Children change three AA cells in a toy's battery box, and this part closes it. It must open by thumb without tools, stay shut when the toy falls off a table, and let the cells' direction be seen.

Datum: the tray's rim, the middle of its width, and the front edge of the box's fixed rear end.
- The box is 49.9 mm wide. Its front face is 62.6 mm ahead of the datum, its top 5 mm above the rim.
- Cells reach 3.4 mm above the rim.
- Front: two lugs at ±18 mm, 4.4 mm wide, 1.1 to 2.4 mm above the rim, pointing forward from 61.2 to 62.4 mm ahead of the datum. The posts that carry them stand on the rim just behind.
- Rear: two fixed lips at ±7.4 mm, 4 mm wide, undersides 3.3 mm above the rim, from 0.4 to 3.9 mm behind the datum. The openings under them narrow upward, from 4.8 mm wide at the rim to 4.4 mm at the lips.
- 30,000 a year.

The lugs point forward and the lips lie behind, so the cover goes on ahead of its place and slides back. Two windows in its front wall, 4.6 mm wide, take the lugs. Two tongues pass under the lips and click up behind them. A knock from below then meets solid plastic at both ends, and the catches stop the cover sliding forward.

The tongues are short. Each is 1.0 mm thick, bends over 4.4 mm and must dip 0.35 mm: 1.5 x 1.0 x 0.35 / 4.4² = 2.7 % strain if the roof does not give. That is much for ABS in repeated use. Polycarbonate stands it better, and it is clear, so the cells show. But it cracks from sharp notches, and the dip stretches the corner on top of each tongue's root. That corner therefore has a 0.5 mm radius, half the tongue's thickness. Behind a straight rear edge the radius would run into the box's rear end, so the edge is set 0.5 mm forward over each tongue, in a notch 5.2 mm wide with round corners. The notch goes right through the roof, so the mould's upper half forms the radius without a slide.

The wall is 1.2 mm, which leaves 0.4 mm above the cells with the top flush. Three shallow grooves near the rear edge give the thumb a hold. In the mould the core reaches under the tongues, and one side core forms both windows.

The part in build123d (millimetres):

```python
"""Battery cover, as it lies on the box: the front is toward -y and the top toward +z.

The origin is in the middle of the box's width and height. The tray's rim is at z = 5, the front edge of the fixed rear end at y = 18.6.
"""

from functools import cache
from math import radians, tan
from build123d import *

PITCH = 10
HALF = PITCH / 2
DRAFT = 1
BOX_WIDE, BOX_HIGH, BOX_FRONT, BOX_REAR, BOX_R = 49.9, 20, -44, 41, 5
BOX_SEAM, BOX_WALL, COVER_END = 5, 1.2, 18.5
CELL_PITCH = 14.8
LUG_X, LUG_WIDE, TONGUE_WIDE = 18, 4.4, 4
SIDES = (1, -1)  # left, right


def polygon(*corners):
    """A face through these corners, looking up whichever way they run."""
    area = sum(a[0] * b[1] - b[0] * a[1] for a, b in zip(corners, corners[1:] + corners[:1]))
    return Face(Wire.make_polygon(corners if area > 0 else corners[::-1]))


def oblong(x0, x1, y0, y1, radius=0):
    with BuildSketch() as sketch, Locations(((x0 + x1) / 2, (y0 + y1) / 2)):
        RectangleRounded(abs(x1 - x0), abs(y1 - y0), radius) if radius else Rectangle(abs(x1 - x0), abs(y1 - y0))
    return sketch.face()


def stadium(span, wide):
    with BuildSketch() as sketch:
        SlotCenterToCenter(span, wide)
    return sketch.face()


def prism(outline, start, end, draft=DRAFT):
    """The outline drawn along z from start to end, narrowing by the draft."""
    with BuildPart() as part:
        extrude(outline, abs(end - start), taper=draft)
        if end < start:
            mirror(about=Plane.XY, mode=Mode.REPLACE)
    return Pos(0, 0, start) * part.part


def slab(outline, half=HALF, draft=DRAFT):
    """The outline drawn both ways from the parting plane z = 0."""
    with BuildPart() as part:
        extrude(outline, half, taper=draft)
        mirror(about=Plane.XY)
    return part.part


def block(x0, x1, y0, y1, z0, z1):
    return Solid.make_box(abs(x1 - x0), abs(y1 - y0), abs(z1 - z0), Plane((min(x0, x1), min(y0, y1), min(z0, z1))))


def put(feature, *places, mode=Mode.ADD):
    """Adds a feature to the piece in hand, once at each place."""
    with Locations(*(places or [Location()])):
        add(feature, mode=mode)


def cut(feature, *places):
    put(feature, *places, mode=Mode.SUBTRACT)


def along_x(shape, y=0, z=0):
    return Plane.YZ * Pos(y, z) * shape


TONGUE_LOW, TONGUE_TOP, LIP_END = 7.2, 8.2, 22.5
ROOT_R = 0.5  # blend on top of each tongue's root, which the dip stretches
LUG_LOW, LUG_TOP = 6.1, 7.4
BASE_FRONT = BOX_FRONT + BOX_WALL + 0.2


def box_section(wall=0.0):
    """Across the box: drafted sides between round corners."""
    half, high = BOX_WIDE / 2 - wall, BOX_HIGH / 2 - wall
    top = half - high * tan(radians(DRAFT))
    with BuildSketch() as sketch:
        Polygon((half, 0), (top, high), (-top, high), (-half, 0), (-top, -high), (top, -high), align=None)
        fillet([v for v in sketch.vertices() if abs(v.Y) > 1], BOX_R - wall - 0.02)
    return sketch.face()


@cache
def box_solid(wall=0, front=BOX_FRONT, rear=BOX_REAR):
    """The outside of the box, or with a wall its inside."""
    half = BOX_WIDE / 2 - wall + 0.05
    with BuildPart() as part:
        add(Plane.XZ * prism(box_section(wall), -front + 1, -rear - 1, 0))
        add(slab(oblong(-half, half, front, rear, 0.6 if wall else 1.6), BOX_HIGH / 2 + 1), mode=Mode.INTERSECT)
    return part.part


def cover_room():
    return box_solid(BOX_WALL, BOX_FRONT + BOX_WALL, COVER_END + PITCH)


def lug_window(side, out=1 - BOX_FRONT):
    return block(side * LUG_X - LUG_WIDE / 2 - 0.1, side * LUG_X + LUG_WIDE / 2 + 0.1, -out, BASE_FRONT + 0.1, LUG_LOW - 0.1, LUG_TOP + 0.1)


@cache
def make_battery_cover():
    """It slides back onto two lugs, and its barbed tongues click in under the rear end."""
    roof, root = BOX_HIGH / 2 - BOX_WALL + 0.1, COVER_END - ROOT_R
    tongue = polygon((COVER_END - 1.8, TONGUE_LOW), (LIP_END + 1.7, TONGUE_LOW), (LIP_END + 1.7, TONGUE_TOP - 0.2), (LIP_END + 0.5, TONGUE_TOP + 0.45), (LIP_END + 0.3, TONGUE_TOP + 0.45),
                     (LIP_END + 0.05, TONGUE_TOP), (root, TONGUE_TOP), (root, roof), (COVER_END - 1.9, roof))
    with BuildSketch() as blended:
        add(tongue)
        fillet([v for v in blended.vertices() if abs(v.X - root) + abs(v.Y - TONGUE_TOP) < 0.01], ROOT_R)
    with BuildPart() as part:
        add(box_solid())
        add(block(-30, 30, BOX_FRONT - 1, COVER_END, BOX_SEAM, BOX_HIGH), mode=Mode.INTERSECT)
        cut(cover_room())
        notch = oblong(-TONGUE_WIDE / 2 - 0.6, TONGUE_WIDE / 2 + 0.6, root, COVER_END + HALF, 0.4)
        cut(prism(notch, TONGUE_TOP, BOX_HIGH, 0), *[(side * CELL_PITCH / 2, 0) for side in SIDES])  # keeps the blend clear of the fixed rear end
        put(along_x(prism(blended.face(), -TONGUE_WIDE / 2, TONGUE_WIDE / 2, 0)), *[(side * CELL_PITCH / 2, 0) for side in SIDES])
        cut([lug_window(side) for side in SIDES])
        cut(prism(stadium(7, 1.2), BOX_HIGH / 2 + 0.1, BOX_HIGH / 2 - 0.25, 5), *[(0, y) for y in (3, 5.4, 7.8)])  # thumb grip
    return part.part


result = make_battery_cover()
```
